The column of a hanging lifter is a square stainless tube, 40 mm outside with a 2 mm wall. Near its lower end a tilting frame hinges on it, and this part gives the hinge its bearing seats.

Measured from the column's middle along the hinge axis, the frame's two cheeks have their inner faces at 24.25 mm on either side. Between them go two flanged plastic bushes, pressed in from the ends. Each is 18 mm outside and 12 mm long including its flange, which is 1 mm thick and 24 mm across. Leave 0.25 mm of end play at each side. Both seats must be truly in line.

The hinge carries up to 3,200 N across its axis. The column can be drilled to suit. Forty are needed yearly.

The column's 2 mm walls are too thin to hold a bush, so a sleeve goes through both walls and is welded at each side. It is turned from stainless 304 bar, which welds to the tube without trouble.

Cheek face, end play and flange leave 23 mm to each side, so the boss is 46 mm long. It stands 3 mm out of the column at each end, which gives the weld a corner to run in. The outside is 24.8 mm, for a 25 mm hole in the column. The wall round the bushes is then 3.4 mm.

The bore is one straight hole from end to end. Welding will pull it slightly, so it is reamed to 18 H7 afterwards, and one reamer passing right through puts both seats on one line. A bore turned to the finished 18 mm would leave the reamer nothing to cut, so it is turned to 17.7 mm before welding, and the program draws it so. The chamfers in its mouths are turned to 0.65 mm, of which the reamer leaves 0.5 mm to start the bushes.

The part in build123d (millimetres):

```python
"""Pivot boss."""

from collections import namedtuple
from build123d import *

UP = (Align.CENTER, Align.CENTER, Align.MIN)
LEAD_IN = 0.5
WELD_PLAY = 0.2
REAM_STOCK = 0.3  # stays in the bore until the boss is welded in, and is then reamed out to 18 H7
Bush = namedtuple("Bush", "bore d length flange")
BUSH_16 = Bush(16, 18, 12, 24)  # sold oversize, and drawn as pressed into its H7 seat
PIVOT_BOSS_D, PIVOT_BOSS_L = 25, 46


def step(d, z0, z1, mode=Mode.ADD):
    """A round step on the z axis of the part that is being built."""
    with Locations((0, 0, z0)):
        Cylinder(d / 2, z1 - z0, align=UP, mode=mode)


with BuildPart() as boss:
    step(PIVOT_BOSS_D - WELD_PLAY, -PIVOT_BOSS_L / 2, PIVOT_BOSS_L / 2)
    step(BUSH_16.d - REAM_STOCK, -PIVOT_BOSS_L / 2, PIVOT_BOSS_L / 2, Mode.SUBTRACT)
    chamfer(boss.edges().filter_by(GeomType.CIRCLE).filter_by(lambda e: e.radius > BUSH_16.d / 2), LEAD_IN)
    chamfer(boss.edges().filter_by(GeomType.CIRCLE).filter_by(lambda e: e.radius < BUSH_16.d / 2), LEAD_IN + REAM_STOCK / 2)  # LEAD_IN is left after reaming

result = boss.part
```
